Please hang the picker's air filter-regulator on the back of its steel side plate. The plate is 12 mm thick and has two clearance holes: one for M12, our zero, and one for M8, 69 mm forward and 32 mm lower.

The regulator weighs 450 g. Its mounting face looks rearward and lies 19 mm behind zero. Four M4 threads in a row stand 24.5, 47.5, 70.5 and 93.5 mm out from the plate, 12 mm above zero. The body reaches from 18 to 103 mm out from the plate.

Somebody will pull on the hose; take 100 N at the middle of the row. It sees oily spray. We build 40 pickers a year.

The two mounting faces are square to each other, so the bracket is a single angle: one leg on the side plate, the other carrying the regulator. It is laser-cut from 3 mm DC01, bent once and powder coated against the spray.

The outer leg reaches 109 mm from the plate, 6 mm past the regulator's body, and has four 4.5 mm holes for its screws. The other leg is 108 mm long and takes in both the M12 and M8 holes. Two bolts so far apart stop the bracket turning when the hose is pulled.

Height is 106 mm. A 100 N pull, 59 mm from the plate, puts about 5.9 N m into the bend. With 106 x 3² / 6 = 159 mm³ that is 37 MPa, so no rib is needed.

The part in build123d (millimetres):

```python
"""Air bracket.

x runs forward, y out from the side plate and z up, all from the lower outer corner of the bend.
The M12 hole, zero in the brief, lies at x = 22, z = 44.
"""

import math
from build123d import *

HEAVY_SHEET = 3
CLEAR = {4: 4.5, 5: 5.5, 6: 6.6, 8: 9, 10: 11, 12: 13.5, 16: 17.5}


def grid(us, vs):
    return [(u, v) for u in us for v in vs]


def about(points, u, v=0):
    """The points as measured from (u, v)."""
    return [(p[0] - u, p[1] - v, *p[2:]) for p in points]


BEAM_D = 90
SEAT_CUT = 2  # how deep the guide rails sit in the picker's beam
GUIDE_H = 30
GUIDE_OUT = GUIDE_H - SEAT_CUT
GUIDE_Y, SEAT_DEPTH, SIDE_T = BEAM_D + GUIDE_OUT, 1, 12
SIDE_Y = GUIDE_Y - SEAT_DEPTH
SIDE_BACK = SIDE_Y + SIDE_T
AIR_X, AIR_Z, AIR_H, AIR_LEGS = 402, 70, 106, (108, 109)
AIR_BOLT = (424, 114)
AIR_SCREW = (493, 82)
AIR_SET_Y, AIR_SET_Z, AIR_SET_HOLES = 188, 126, grid((-34.5, -11.5, 11.5, 34.5), [0])
AXES = {"x": Vector(1, 0, 0), "y": Vector(0, 1, 0), "z": Vector(0, 0, 1)}


def plane(axis, level):
    return {"x": Plane.YZ.offset(level), "y": Plane.XZ.offset(-level), "z": Plane.XY.offset(level)}[axis]


def spot(axis, level, point):
    place = list(point[:2])
    place.insert("xyz".index(axis), level)
    return Vector(*place)


def outline(on, points):
    """A closed sketch; a third number rounds that corner."""
    with BuildSketch(on) as sketch:
        Polygon(*[p[:2] for p in points], align=None)
        for radius in {p[2] for p in points if p[2:] and p[2]}:
            fillet([v for v in sketch.vertices() if any(p[2:] == (radius,) and math.dist(p[:2], (v.X, v.Y)) < 1e-6 for p in points)], radius)
    return sketch.sketch


def prism(axis, start, end, points, mode=Mode.ADD):
    extrude(outline(plane(axis, start), points), amount=end - start, dir=AXES[axis], mode=mode)


def rounds(axis, start, end, d, points=((0, 0),), mode=Mode.ADD):
    with Locations(*[Plane(spot(axis, (start + end) / 2, p), z_dir=AXES[axis]) for p in points]):
        Cylinder(d / 2, abs(end - start), mode=mode)


def holes(axis, start, end, d, points=((0, 0),)):
    rounds(axis, start, end, d, points, Mode.SUBTRACT)


def bent(axis, start, end, path, t):
    """Sheet with square bends of inside radius t; the metal lies to the left of the path."""
    ways = [(Vector(b) - Vector(a)).normalized() for a, b in zip(path, path[1:])]
    near, far = [], []
    for p, before, after in zip(path, [ways[0], *ways], [*ways, ways[-1]]):
        turn = round(before.cross(after).Z)
        step = before + after if turn else before
        near.append((*p, {1: 2 * t, 0: 0, -1: t}[turn]))
        far.append((p[0] - step.Y * t, p[1] + step.X * t, {1: t, 0: 0, -1: 2 * t}[turn]))
    prism(axis, start, end, near + far[::-1])


t = HEAVY_SHEET
with BuildPart() as part:
    bent("z", 0, AIR_H, [(0, AIR_LEGS[1]), (0, 0), (AIR_LEGS[0], 0)], t)
    holes("x", 0, t, CLEAR[4], about(AIR_SET_HOLES, SIDE_BACK - AIR_SET_Y, AIR_Z - AIR_SET_Z))
    holes("y", 0, t, CLEAR[12], about([AIR_BOLT], AIR_X, AIR_Z))
    holes("y", 0, t, CLEAR[8], about([AIR_SCREW], AIR_X, AIR_Z))

result = part.part
```
